- Job: the sliding half of an extending mirror shaft.
- Datum: its front end; distances run rearward. The rear end is at 177 mm.
- It slides through a steel lip of 8.06 mm bore, which lies 5.5 mm from the datum when closed and 157.7 mm when open.
- A knurled spigot, 7.25 mm across and 6.5 mm long, enters each end. Each has a groove, 6.3 mm across and 1.85 mm wide, centred 3 mm inside the end.
- Two spring shoes ride outside the rear 18.5 mm, opposite each other. Each has a hook, 1.2 mm wide and 0.2 mm thick, that must reach inward through the wall 2.5 mm from the rear end.
- Loads: 50 N pull through both spigots; 10 N sideways, 68.5 mm ahead of the datum.
- Damp and oil. 200,000 needed yearly.

Stock brass tube, 8 mm with a 0.4 mm wall, suits both fits: 0.06 mm of play in the lip, and a 7.2 mm bore that grips the spigots by 0.05 mm. With the slide open, the side load is 226 mm ahead of the lip. That gives 2,260 N mm over 17.3 mm³, or 131 MPa in plain bending, which half-hard C260 carries while still being soft enough to stake.

The tube is sawn, then drilled once straight across. The two 2 mm holes, centred 2 mm from the rear end, take the hooks. They lie over the rear spigot, away from the lip, where the tube bends most.

Nickel plating follows, then pressing and staking. The dents are only 0.45 mm deep, to spare the plating, and just reach the floor of the grooves. There are three at the front and two at the rear, placed between the shoes.

The model, in CadQuery:

```python
"""Inner tube. Front end on z = 0. Staked: dented into the grooves of both spigots."""

import cadquery as cq

INNER_D = 8
WALL = 0.4  # the brass drawn half hard
INNER_BORE = INNER_D - 2 * WALL
INNER_L = 177
DENTS, DENT_AT, DENT_R, DENT_DEPTH = 3, 3, 0.7, 0.45
REAR_DENTS = 2  # between the shoes
HOOK_HOLE, HOOK_HOLE_AT = 2, INNER_L - 2  # over the rear spigot, where the tube carries little bending
staked = True

tube = cq.Workplane("XY").circle(INNER_D / 2).circle(INNER_BORE / 2).extrude(INNER_L)
tube = tube.cut(
    cq.Workplane("YZ").center(0, HOOK_HOLE_AT).circle(HOOK_HOLE / 2).extrude(INNER_D, both=True)
)
if staked:
    for at, count in ((DENT_AT, DENTS), (INNER_L - DENT_AT, REAR_DENTS)):
        dents = cq.Workplane("XY", origin=(0, 0, at)).polarArray(
            INNER_D / 2 + DENT_R - DENT_DEPTH, -90, 360, count
        )
        tube = tube.union(dents.sphere(DENT_R + WALL, combine=False))
        tube = tube.cut(dents.sphere(DENT_R, combine=False))
    tube = tube.intersect(cq.Workplane("XY").circle(INNER_D / 2).extrude(INNER_L))

result = tube
```
